Each leg of a wheeled stand is a 25 mm square steel tube with 2 mm walls, and a bought swivel castor screws into its foot with an M10 x 25 stem. Design the part that closes the tube's end and takes that stem. The castor carries 527 N, and a wheel that hits an edge can add a bending moment of 40 N m at the foot. The outside of the tube slides in a sleeve, so nothing may stand out past its faces. Indoor use with some oil about; 1,200 a year.

I turn the insert from square S235 bar, leaving a 22 mm square flange, 3 mm thick, at one end. The flange sits on the end of the tube and shuts it. It is 1.5 mm smaller than the tube on every side, and that step holds a fillet weld all round without passing the tube's faces.

A 1.5 mm fillet has a throat of about 1.06 mm. Round a 22 mm square its section modulus is 4/3 × 1.06 × 22² = 684 mm³, so 40 N m gives 58 MPa.

The body is 20 mm round in a 21 mm bore, so it drops in without fitting, and a 1 mm chamfer leads it. The M10 thread runs through the full 25 mm, the length of the stem. It is tapped after welding, so heat can't distort it, and the leg is then zinc plated.

The model, in CadQuery:

```python
"""Castor insert."""

import cadquery as cq

M10 = 10
LEAD_IN = 1
WALL = 2
PLUG_PLAY, PLUG_OUT = 1, 3  # a plug's square flange shuts its tube, and the step takes a weld all round
LEG = 25
INSERT_W, INSERT_D, INSERT_L = 22, LEG - 2 * WALL - PLUG_PLAY, 25

result = (
    cq.Workplane("XY")
    .box(INSERT_W, INSERT_W, PLUG_OUT, centered=(True, True, False))
    .faces(">Z")
    .workplane()
    .circle(INSERT_D / 2)
    .extrude(INSERT_L - PLUG_OUT)
    .faces(">Z")
    .edges()
    .chamfer(LEAD_IN)
    .faces(">Z")
    .workplane()
    .hole(M10)
)
```
